This part hangs a servo motor under an actuator's drive housing and lets it slide to tension a short belt. Sizes count from the drive shaft's centre and the housing's side: the housing has M6 threads 35 mm to each side, 26 mm above and 42 mm below; the motor's face (80 mm square, pilot 70 x 3 mm, four M6 screws on a 90 mm circle) lies level with the housing's side, 111.2 mm below, and must move 3 mm down and 5 mm up. Its screws enter two steel bars, 74 x 12 x 8 mm, the lower drawn down by an M4 screw from below; the 19.6 mm shaft passes through, a pulley turns 17.5 mm out, a ring on the motor's shaft sweeps 44 mm diameter from 4 to 16 mm out, and a cover, 87.6 mm wide inside, needs M4 threads 10 mm out, 14 and 118 mm below; belt pull 390 N, dry hall, 400 a year.

The motor must slide along one line without twisting, and be clamped there. I mill the plate from 6061 flat bar, 87 x 209 x 16 mm, and cut the motor's face and pilot slot in one set-up, so that they are square to each other.

The pilot runs in a slot 70.05 mm wide and 4 mm deep, which guides it sideways. This slot, the four 6.6 mm screw slots and a 48 mm window for the turning ring all allow 8 mm of travel.

The thickness comes from the steel bars. They lie in pockets on 6.5 mm of plate; 8 mm of bar and 1.5 mm left free above it make 16 mm, and the pulley still clears the plate by 1.5 mm. Each pocket is 77 x 22 mm, so its bar can follow the motor but not turn.

A stepped hole in the lower edge takes the M4 tension screw, with its head sunk. The four M6 heads are sunk too, so nothing stands out toward the belt. A 38 mm hole passes the shaft.

The part in build123d (millimetres):

```python
"""Reduction plate."""

import math
from build123d import *

SHAFT_H = 50
PITCH = {3: 0.5, 4: 0.7, 5: 0.8, 6: 1}
CLEAR = {3: 3.4, 4: 4.5, 5: 5.5, 6: 6.6}
COUNTERBORE = {3: 6, 4: 8, 5: 9.5, 6: 11}
LEAD_IN = 0.5
GT3 = dict(pitch=3, line=0.381, back=1.27, tooth=1.12, tooth_r=0.8, groove=1.14, groove_r=0.85, tip_r=0.25, flank=12)
LARGE_TEETH = 78
SMALL_TEETH = 26
SHORT_BELT_TEETH = 128
SPAN_TEETH = SHORT_BELT_TEETH - (LARGE_TEETH + SMALL_TEETH) / 2
MOTOR_CENTRES = GT3["pitch"] / 4 * (SPAN_TEETH + math.sqrt(SPAN_TEETH ** 2 - 2 * ((LARGE_TEETH - SMALL_TEETH) / math.pi) ** 2))
BOX_WIDTH = 90
BOX_HEIGHT = 209
BOX_TOP_H = 91
PLATE_THICK = 16
BOX_MID = BOX_TOP_H - BOX_HEIGHT / 2 - SHAFT_H
COVER_SCREW_HS, COVER_SCREW_OUT = (36, -68), 10
COVER_SHEET = 1.2
COVER_PLAY = 0.6
PLATE_WIDTH = BOX_WIDTH - 2 * COVER_SHEET - COVER_PLAY
PLATE_SCREWS, PLATE_GRIP = [(x, h) for x in (-35, 35) for h in (-42, 26)], 9.5
MOTOR_TAKE_UP, MOTOR_SLACK = 3, 5  # how far the motor slides down in the plate, and up
MOTOR_SLIDE, MOTOR_SLIDE_Y = MOTOR_TAKE_UP + MOTOR_SLACK, (MOTOR_SLACK - MOTOR_TAKE_UP) / 2 - MOTOR_CENTRES
SHAFT_WINDOW, PULLEY_WINDOW, PILOT_RECESS, PILOT_PLAY = 38, 48, 4, 0.05
NUT_BAR, NUT_BAR_GRIP = (74, 12, 8), 6.5
NUT_BAR_POCKET, NUT_BAR_POCKET_R = (NUT_BAR[0] + 3, NUT_BAR[1] + MOTOR_SLIDE + 2), 3.5
JACK_Z, JACK_SUNK, JACK_LENGTH = NUT_BAR_GRIP + NUT_BAR[2] / 2, 4.5, 25
MOTOR_PILOT = 70
MOTOR_CIRCLE = 90
MOTOR_HOLE_OFFSETS = [s * MOTOR_CIRCLE / math.sqrt(8) for s in (-1, 1)]
NEAR = (0, -1, 0)
ON = (Align.CENTER, Align.CENTER, Align.MIN)
UNDER = (Align.CENTER, Align.CENTER, Align.MAX)
CUT = Mode.SUBTRACT


def facing(way, x, y, z):
    """A place on a face that looks that way."""
    return Location(Plane((x, y, z), x_dir=(0, 1, 0) if abs(way[0]) == 1 else (1, 0, 0), z_dir=way))


def bore(places, d, depth):
    with Locations(*places):
        Cylinder(d / 2, depth, align=UNDER, mode=CUT)


def drill(places, d, depth):
    """Blind holes that end in the drill's point."""
    bore(places, d, depth)
    with Locations(*(place * Pos(0, 0, -depth) for place in places)):
        Cone(0, d / 2, 0.3 * d, align=UNDER, mode=CUT)


def tap(places, m, depth):
    """Blind threads, drilled three pitches deeper."""
    drill(places, m - PITCH[m], depth + 3 * PITCH[m])
    bore(places, m, depth)


def counterbore(places, m, sunk, depth):
    bore(places, CLEAR[m], depth)
    bore(places, COUNTERBORE[m], sunk)


def on_circle(d):
    """Four places at 45 degrees on a circle."""
    return [(a * d / math.sqrt(8), b * d / math.sqrt(8)) for a in (-1, 1) for b in (-1, 1)]


with BuildPart() as plate:
    with Locations((0, BOX_MID)):
        Box(PLATE_WIDTH, BOX_HEIGHT, PLATE_THICK, align=ON)
    chamfer(plate.edges().filter_by(Axis.Z), LEAD_IN)
    bore([Pos(0, 0, PLATE_THICK)], SHAFT_WINDOW, PLATE_THICK)
    counterbore([Pos(x, h, PLATE_THICK) for x, h in PLATE_SCREWS], 6, PLATE_THICK - PLATE_GRIP, PLATE_THICK)
    # The motor's face, servo 80: its pilot and its four screws slide in slots to tension the short belt
    for places, width, depth in (([(0, 0)], MOTOR_PILOT + PILOT_PLAY, PILOT_RECESS), ([(0, 0)], PULLEY_WINDOW, PLATE_THICK), (on_circle(MOTOR_CIRCLE), CLEAR[6], PLATE_THICK)):
        with BuildSketch():
            with Locations((0, MOTOR_SLIDE_Y)), Locations(*places):
                SlotCenterToCenter(MOTOR_SLIDE, width, rotation=90)
        extrude(amount=depth, mode=CUT)
    # The screws go into two nut bars, and a jack screw in the lower edge draws the lower bar down
    with BuildSketch(Plane.XY.offset(NUT_BAR_GRIP)):
        with Locations(*((0, MOTOR_SLIDE_Y + y) for y in MOTOR_HOLE_OFFSETS)):
            RectangleRounded(*NUT_BAR_POCKET, NUT_BAR_POCKET_R)
    extrude(amount=PLATE_THICK, mode=CUT)
    counterbore([facing(NEAR, 0, BOX_MID - BOX_HEIGHT / 2, JACK_Z)], 4, JACK_SUNK, JACK_LENGTH)
    tap([facing((s, 0, 0), s * PLATE_WIDTH / 2, h - SHAFT_H, COVER_SCREW_OUT) for s in (-1, 1) for h in COVER_SCREW_HS], 4, 8)

result = plate.part
```
